We need the inner length of the left wing's leading edge for a survey drone, 40 a year. It gives the wing its nose shape and joins the upper and lower skins.

Take x from the wing root toward the tip. This length runs from x = 0 to 442 mm, where the next one butts against it. At x = 0 it faces the pod, and the wing must come off there. The section is NACA 4412, with a chord of 313 mm at the root and 273 mm at x = 442; the trailing edge is straight.

Both skins are 1 mm thick, start at 4% of the chord and must finish flush with the nose over a 0.1 mm glue line. The ribs start at 8% of the chord, so the space ahead of that is free.

Air pressure on the nose reaches 1.5 kPa. The wing may stand in full sun, and flies in light rain from −25 to +45 °C.

The nose is tightly curved and tapers along its length, and 40 a year do not pay for a mould. PA12 powder printing makes it directly.

Ahead of 4% chord the strip is a 1.2 mm shell on the wing's outer surface. There it steps in by 1.1 mm, the skin plus its glue, and runs on as a 1 mm lip to 8% chord. Each skin so laps the strip by 12.5 mm at the root and 11 mm at the outer end, and lies flush.

The back is left open, which saves weight and lets the powder out. A 2.4 mm wall at mid-length and 1.1 mm walls at both ends hold the thin section in shape. The outer end wall also gives a glue face to the next length. The strip stops 0.1 mm short at each end: at the outer end for that glue, at the root to stay clear of the pod.

Once bonded, the seams are filled, sanded and painted. The joint with the pod gets neither glue nor filler, so that the wing comes off.

CAD program (FreeCAD, mm):

```python
"""Left nose strip 1."""

import FreeCAD as App
import Part
from FreeCAD import Vector

GLUE = 0.1
WING_FOIL = (0.12, 0.04, 1.05)
ROOT_CHORD, TIP_CHORD, PANEL = 313, 192, 1325
SKIN_T = 1
SKIN_AT, RIB_AT, NOSE_WALL, NOSE_LAP, NOSE_STRIPS = 0.04, 0.08, 1.2, 1, 3  # skins and ribs begin at these parts of the chord; between them the skins lap the nose strips
X = Vector(1, 0, 0)


def curve(points):
    spline = Part.BSplineCurve()
    spline.interpolate(Points=points, Parameters=[float(k) for k in range(len(points))])
    return spline.toShape()


def foil(t, chord, shape, inset=0):
    """A point of a NACA four-digit section whose trailing edge is the origin; t runs from -1 (lower edge) over 0 (nose) to 1."""
    if inset:
        along = (foil(t + 1e-4, chord, shape) - foil(t - 1e-4, chord, shape)).normalize()
        return foil(t, chord, shape) + along.cross(X) * inset
    thick, camber, edge = shape
    u = t * t
    half = 5 * thick * chord * (0.2969 * abs(t) - 0.126 * u - 0.3516 * u ** 2 + 0.2843 * u ** 3 - 0.1036 * u ** 4) + edge * u
    line = camber * chord * ((0.8 * u - u * u) / 0.16 if u < 0.4 else (0.2 + 0.8 * u - u * u) / 0.36)
    return Vector(0, (u - 1) * chord, line + (half if t > 0 else -half))


def section(chord, shape, inset=0, start=0, end=1, steps=12):
    """The closed outline between two parts of the chord."""
    ts = [start ** 0.5 + (end ** 0.5 - start ** 0.5) * k / steps for k in range(steps + 1)]
    upper = [foil(t, chord, shape, inset) for t in ts]
    lower = [foil(-t, chord, shape, inset) for t in reversed(ts)]
    if start:
        sides = [curve(lower), Part.LineSegment(lower[-1], upper[0]).toShape(), curve(upper)]
    else:
        sides = [curve(lower + upper[1:])]
    return Part.Wire([*sides, Part.LineSegment(upper[-1], lower[0]).toShape()])


def wing_chord(x):
    return ROOT_CHORD + (TIP_CHORD - ROOT_CHORD) * x / PANEL


def wing_body(x0, x1, inset=0, start=0, end=1):
    wires = [section(wing_chord(x), WING_FOIL, inset, start, end).translated(Vector(x, 0, 0)) for x in (x0, x1)]
    return Part.makeLoft(wires, True, True)


LINING = SKIN_T + GLUE  # how far ribs and spars lie inside the outer surface


def nose_strip(number):
    """One length of the leading edge, open at the back; both skins are bonded in its rebates, and the seams are filled"""
    x0, middle, x1 = (PANEL * (number - part) / NOSE_STRIPS for part in (1, 0.5, 0))
    strip = wing_body(x0 + GLUE, x1 - GLUE, end=SKIN_AT - 0.001)
    strip = strip.fuse(wing_body(x0 + GLUE, x1 - GLUE, LINING, SKIN_AT / 2, RIB_AT - 0.001)).removeSplitter()
    for start, end in ((x0, middle), (middle, x1)):
        strip = strip.cut(wing_body(start + NOSE_WALL, end - NOSE_WALL, NOSE_WALL, end=SKIN_AT - 0.01))
        strip = strip.cut(wing_body(start + NOSE_WALL, end - NOSE_WALL, LINING + NOSE_LAP, SKIN_AT / 2, RIB_AT + 0.01))
    return strip.removeSplitter()


result = nose_strip(1)
Part.show(result)
```
